Design a tyre for a 2.15 kg pipe crawler that steers by skidding on wet, greasy pipe walls. It must be 85 mm across, which the axle height sets.

It fits round a hub 54 mm in diameter and 6.3 mm wide. Four half-round notches, 7 mm across, are cut in the hub's rim at 90 degrees. Flat discs are screwed to both hub faces: 72.5 mm across and 1.9 mm thick inboard, 71 mm across and 3.04 mm thick outboard. The discs must hold the tyre without glue, so that it can be changed.

The chassis wall lies 3.4 mm inboard of the hub's inner face. A jammed wheel can see 0.8 N m. In round pipe the tyre rides on its outer edge. The yearly number is 240.

Grease and dirty water point to NBR. It is compression moulded in one piece, with the parting line round the tread.

The web between the discs is 6.7 mm thick against the hub's 6.3, so closing the discs squeezes it by 0.2 mm a side. Four half-round nibs fill the hub's notches. At 27 mm radius, 0.8 N m is 30 N shared by the four, so the tyre cannot creep round even if the squeeze relaxes.

The tread has 18 round-nosed cross lugs, 3.3 mm high, with scooped valleys that let dirt out. The outer shoulder drops by 1.1 mm over the last 3 mm of width, so that in a round pipe the tyre bears on a rounded edge.

At 13.5 mm wide, the tyre reaches 1.4 mm inboard of the hub and leaves 2 mm to the chassis. Outboard, the disc lies 2.8 mm below the tyre's side, where the wall of the pipe cannot rub it.

The part in FreeCAD (millimetres):

```python
"""Tyre. Z points outward from the inner face."""

import math
import FreeCAD as App
import Part
from FreeCAD import Vector

TYRE_D, VALLEY_D, LUGS, LUG_W, LUG_TURN = 85, 78.4, 18, 2.6, 3
TYRE_X, TYRE_W, TYRE_SHOULDER, TYRE_BLEND, TYRE_SQUEEZE = 38.5, 13.5, 3, 1.2, 0.2
PARTING, PARTING_W, PARTING_DEPTH = 5.2, 0.5, 0.35
OUTER_DISC_D = 71
INNER_DISC_D = 72.5
INNER_DISC_T = 1.9
INNER_DISC_X = 38
HUB_D = 54
HUB_W = 6.3
HUB_KEY_D = 7
HUB_X = INNER_DISC_X + INNER_DISC_T
OUTER_DISC_X = HUB_X + HUB_W


def polar(radius, degrees, z):
    return Vector(radius * math.cos(math.radians(degrees)), radius * math.sin(math.radians(degrees)), z)


def tread(z, tip_in=0.0, valley_in=0.0):
    """The tyre's outline: round-nosed cross lugs with scooped valleys between them."""
    tip, valley, step = TYRE_D / 2 - tip_in, VALLEY_D / 2 - valley_in, 360 / LUGS
    flank, half = tip - LUG_W / 3, math.degrees(LUG_W / TYRE_D)
    scoop = [(flank, half), (valley + 0.4 * (flank - valley), 0.165 * step), (valley + 0.08 * (flank - valley), 0.31 * step)]
    edges = []
    for a in (LUG_TURN + k * step for k in range(LUGS)):
        nose = Part.Arc(polar(flank, a - half, z), polar(tip, a, z), polar(flank, a + half, z))
        points = [polar(r, a + b, z) for r, b in scoop]
        points.append(polar(valley, a + step / 2, z))
        points += [polar(r, a + step - b, z) for r, b in scoop[::-1]]
        spline = Part.BSplineCurve()
        spline.interpolate(points)
        edges += [nose.toShape(), spline.toShape()]
    return Part.Wire(edges)


def band(outline, height):
    return Part.Face(outline).extrude(Vector(0, 0, height))


def loft(sections):
    return Part.makeLoft([tread(*section) for section in sections], True, False, False, 8)


def hub_outline(height):
    hub = Part.makeCylinder(HUB_D / 2, height)
    key = Part.makeCylinder(HUB_KEY_D / 2, height, Vector(HUB_D / 2, 0, 0))
    for k in range(4):
        hub = hub.cut(key.rotated(Vector(0, 0, 0), Vector(0, 0, 1), 90 * k))
    return hub


web_from, web_to = HUB_X - TYRE_X - TYRE_SQUEEZE, OUTER_DISC_X - TYRE_X + TYRE_SQUEEZE
shoulder = [(TYRE_W - TYRE_SHOULDER, 0, 0), (TYRE_W - TYRE_SHOULDER / 3, 0.2, 0.6), (TYRE_W, 1.1, 1.9)]
blend = [(0, 0.9, 0.5), (TYRE_BLEND / 3, 0.3, 0.15), (TYRE_BLEND, 0, 0)]

tyre = loft(blend).multiFuse([
    band(tread(TYRE_BLEND), PARTING - TYRE_BLEND),
    band(tread(PARTING, 0.1, PARTING_DEPTH), PARTING_W),
    band(tread(PARTING + PARTING_W), TYRE_W - TYRE_SHOULDER - PARTING - PARTING_W),
    loft(shoulder),
])
tyre = tyre.cut(Part.makeCylinder(INNER_DISC_D / 2 + 0.1, web_from))
tyre = tyre.cut(Part.makeCylinder((OUTER_DISC_D + 0.4) / 2, TYRE_W - web_to, Vector(0, 0, web_to)))
tyre = tyre.cut(hub_outline(TYRE_W))

result = tyre
Part.show(result)
```
